This part closes the front of a small servo motor, carries its main bearing and bolts it to the machine; 60,000 are needed a year, proof against water jets. Measured from the centre of the mounting face, it offers the machine a 30 h7 pilot 2.5 mm high and room for M4 screws on a 46 mm circle at two opposite corners of a 40 mm square. Behind, it meets a tube with a 36 H7 bore whose end lies 5 mm back, held by M2.5 cap screws at (16, 16) and (-16, -16) that may not stand above the mounting face. It holds an 8 x 19 x 6 bearing from 0.7 mm back and a 14 x 4 mm shaft seal ending 4.5 mm ahead. A snap ring 10 mm across and 0.8 mm thick sits on the shaft against the bearing's front; it goes on from ahead, before the seal, and must turn freely. A plate 30.6 mm across and 2 mm thick, drawn forward by three M2 screws on a 24 mm circle, clamps the bearing, which carries about 140 N across and 39 N along.

Bearing, seal, pilot and tube must share one axis, so all their seats belong in one piece. At 60,000 a year that is a die casting in A380, turned from both sides.

The flange is 5 mm thick. Recesses 3 mm deep take the 2.5 mm heads of the tie screws and leave 2 mm of metal under them. A spigot of 35.99 mm enters the tube, with a groove 0.8 mm deep for a 1 mm O-ring.

The bearing's seat is 5.8 mm deep, so the ring stands 0.2 mm proud and the plate clamps the ring, not the casting. The shoulder is relieved inside 16 mm and touches only the outer ring. The seal sits half in the pilot and half in a boss of 18 mm that stands 2 mm ahead of it.

The M2 heads lie in counterbores that end 0.5 mm ahead of the mounting face, with room for sealing washers. Between these screws, three pockets 4 mm deep thin the heavy ring round the bearing.

The part in FreeCAD (millimetres):

```python
"""Front shield."""

import math
import FreeCAD as App
import Part
from FreeCAD import Vector

FRAME = 40
FLANGE = 5
CORNER_R = 4
TIE_AT = FRAME / 2 - CORNER_R
TIE_PLACES = [(TIE_AT, TIE_AT), (-TIE_AT, -TIE_AT)]
TIE_RECESS = 7
FRONT_RECESS_DEPTH = 3
RECESS_DRAFT = 3
LEAD_IN = 0.3
M2_CLEAR = 2.2
M25_CLEAR = 2.9
GROOVE_WIDTH = 1.4
GROOVE_DEPTH = 0.8
SPIGOT_PLAY = 0.01  # with h6 on the spigot and H7 in the bore, the fit is H7/g6
PILOT_D, PILOT_HEIGHT = 30, 2.5
MOUNT_CIRCLE, MOUNT_HOLE_D, MOUNT_ANGLES = 46, 4.5, (135, 315)
FLANGE_DRAFT, FLANGE_CHAMFER = 1.5, 0.4
SEAL_BOSS_D, SEAL_BOSS_TOP = 18, 4.5
SEAL_D, SEAL_WIDTH, SEAL_STOP_D = 14, 4, 11.5
SEAL_FLOOR = SEAL_BOSS_TOP - SEAL_WIDTH
SHOULDER_D, SHOULDER_RELIEF = 16, -0.3  # the shoulder touches only the bearing's outer ring
FRONT_SPIGOT_END, FRONT_GROOVE = -8.5, -6
RETAINER_ROOM_D, RETAINER_GAP = 31, 0.2  # the narrowest bearing still stands proud
RETAINER_CIRCLE, RETAINER_ANGLES = 24, (90, 210, 330)
RETAINER_HEAD_D, RETAINER_HEAD_SEAT = 4.3, 0.5
FRONT_POCKET_R, FRONT_POCKET_WIDTH, FRONT_POCKET_ARC, FRONT_POCKET_FLOOR = 13.2, 3.4, 68, -2.5
FRONT_POCKET_DRAFT, CAST_R = 4.5, 0.8
FRONT_BEARING, FRONT_BEARING_AT = (8, 19, 6), -0.7
FRONT_BEARING_BACK = FRONT_BEARING_AT - FRONT_BEARING[2]
STATOR_D = 36


def polar(radius, angle):
    return radius * math.cos(math.radians(angle)), radius * math.sin(math.radians(angle))


def lean(depth, angle):
    return depth * math.tan(math.radians(angle))


def rounded_square(center, size, radius):
    """Outline of a level square with rounded corners."""
    reach = size / 2 - radius
    arcs = []
    for i, (sx, sy) in enumerate([(1, 1), (-1, 1), (-1, -1), (1, -1)]):
        corner = center + Vector(sx * reach, sy * reach, 0)
        arcs.append([corner + Vector(*polar(radius, 90 * i + a), 0) for a in (0, 45, 90)])
    edges = []
    for i, arc in enumerate(arcs):
        edges.append(Part.Arc(*arc).toShape())
        edges.append(Part.LineSegment(arc[2], arcs[(i + 1) % 4][0]).toShape())
    return Part.Wire(edges)


def arc_slot(middle, width, z):
    """Outline of a slot along the pocket circle, with round ends."""
    start, end = middle - FRONT_POCKET_ARC / 2, middle + FRONT_POCKET_ARC / 2
    outer, inner = FRONT_POCKET_R + width / 2, FRONT_POCKET_R - width / 2

    def at(radius, angle):
        return Vector(*polar(radius, angle), z)

    start_tip = at(FRONT_POCKET_R, start) + Vector(*polar(width / 2, start - 90), 0)
    end_tip = at(FRONT_POCKET_R, end) + Vector(*polar(width / 2, end + 90), 0)
    return Part.Wire([
        Part.Arc(at(outer, start), at(outer, middle), at(outer, end)).toShape(),
        Part.Arc(at(outer, end), end_tip, at(inner, end)).toShape(),
        Part.Arc(at(inner, end), at(inner, middle), at(inner, start)).toShape(),
        Part.Arc(at(inner, start), start_tip, at(outer, start)).toShape(),
    ])


def round_piece(*points):
    """A round piece from its half section, as (radius, z), revolved about Z."""
    corners = [Vector(r, 0, z) for r, z in points]
    section = Part.Face(Part.makePolygon(corners + corners[:1]))
    return section.revolve(Vector(0, 0, 0), Vector(0, 0, 1), 360)


def oring_groove(radius, z):
    """Corners of an O-ring's groove in a spigot, from z downward."""
    floor = radius - GROOVE_DEPTH
    return [(radius, z), (floor, z), (floor, z - GROOVE_WIDTH), (radius, z - GROOVE_WIDTH)]


def tie_recesses(z):
    """The corners that are cut back for the heads of the tie screws."""
    spread = lean(FLANGE, RECESS_DRAFT)
    recesses = []
    for x, y in TIE_PLACES:
        corner = Vector(math.copysign(FRAME / 2, x), math.copysign(FRAME / 2, y), z)
        recesses.append(Part.makeLoft([
            rounded_square(corner, 2 * TIE_RECESS, TIE_RECESS - CORNER_R),
            rounded_square(corner + Vector(0, 0, FLANGE), 2 * (TIE_RECESS + spread), TIE_RECESS - CORNER_R + spread),
        ], True, True))
    return recesses


FRONT_SPIGOT_R = (STATOR_D - SPIGOT_PLAY) / 2
MOUNT_PLACES = [polar(MOUNT_CIRCLE / 2, a) for a in MOUNT_ANGLES]
RETAINER_PLACES = [polar(RETAINER_CIRCLE / 2, a) for a in RETAINER_ANGLES]


def front_pockets():
    """The three cored pockets between the retainer's screws."""
    mouth = FRONT_BEARING_BACK + RETAINER_GAP
    floor_width = FRONT_POCKET_WIDTH - 2 * lean(FRONT_POCKET_FLOOR - mouth, FRONT_POCKET_DRAFT)
    pockets = []
    for angle in RETAINER_ANGLES:
        pocket = Part.makeLoft([
            arc_slot(angle + 60, FRONT_POCKET_WIDTH, mouth),
            arc_slot(angle + 60, floor_width, FRONT_POCKET_FLOOR),
        ], True, True)
        floor_edges = [e for e in pocket.Edges if e.CenterOfMass.z > FRONT_POCKET_FLOOR - 0.01]
        pockets.append(pocket.makeFillet(CAST_R, floor_edges))
    return pockets


spigot, seat, pilot = FRONT_SPIGOT_R, FRONT_BEARING[1] / 2, PILOT_D / 2
inner_face = FRONT_BEARING_BACK + RETAINER_GAP

flange_lean = lean(FLANGE, FLANGE_DRAFT)
flange = Part.makeLoft([
    rounded_square(Vector(0, 0, -FLANGE), FRAME, CORNER_R),
    rounded_square(Vector(0, 0, 0), FRAME - 2 * flange_lean, CORNER_R - flange_lean),
], True, True)
flange = flange.makeChamfer(FLANGE_CHAMFER, [e for e in flange.Edges if e.CenterOfMass.z > -0.01])
for recess in tie_recesses(-FRONT_RECESS_DEPTH):
    flange = flange.cut(recess)

# Seal boss and pilot ahead of the flange, spigot behind it
body = round_piece(
    (0, SEAL_BOSS_TOP), (SEAL_BOSS_D / 2 - LEAD_IN, SEAL_BOSS_TOP), (SEAL_BOSS_D / 2, SEAL_BOSS_TOP - LEAD_IN),
    (SEAL_BOSS_D / 2, PILOT_HEIGHT), (pilot - LEAD_IN, PILOT_HEIGHT), (pilot, PILOT_HEIGHT - LEAD_IN), (pilot, -FLANGE),
    (spigot, -FLANGE), *oring_groove(spigot, FRONT_GROOVE), (spigot, FRONT_SPIGOT_END + LEAD_IN),
    (spigot - LEAD_IN, FRONT_SPIGOT_END), (0, FRONT_SPIGOT_END))
shield = flange.fuse(body).removeSplitter()

# Seats of seal and bearing, room for the retainer
shield = shield.cut(round_piece(
    (0, SEAL_BOSS_TOP), (SEAL_D / 2 + LEAD_IN, SEAL_BOSS_TOP), (SEAL_D / 2, SEAL_BOSS_TOP - LEAD_IN), (SEAL_D / 2, SEAL_FLOOR),
    (SEAL_STOP_D / 2, SEAL_FLOOR), (SEAL_STOP_D / 2, SHOULDER_RELIEF), (SHOULDER_D / 2, SHOULDER_RELIEF),
    (SHOULDER_D / 2, FRONT_BEARING_AT), (seat, FRONT_BEARING_AT), (seat, inner_face + LEAD_IN), (seat + LEAD_IN, inner_face),
    (RETAINER_ROOM_D / 2, inner_face), (RETAINER_ROOM_D / 2, FRONT_SPIGOT_END), (0, FRONT_SPIGOT_END)))
for pocket in front_pockets():
    shield = shield.cut(pocket)

through = PILOT_HEIGHT - FRONT_SPIGOT_END
for places, diameter in ((MOUNT_PLACES, MOUNT_HOLE_D), (TIE_PLACES, M25_CLEAR), (RETAINER_PLACES, M2_CLEAR)):
    for x, y in places:
        shield = shield.cut(Part.makeCylinder(diameter / 2, through, Vector(x, y, FRONT_SPIGOT_END)))
for x, y in RETAINER_PLACES:
    shield = shield.cut(Part.makeCylinder(
        RETAINER_HEAD_D / 2, PILOT_HEIGHT - RETAINER_HEAD_SEAT, Vector(x, y, RETAINER_HEAD_SEAT)))

result = shield.removeSplitter()
Part.show(result)
```
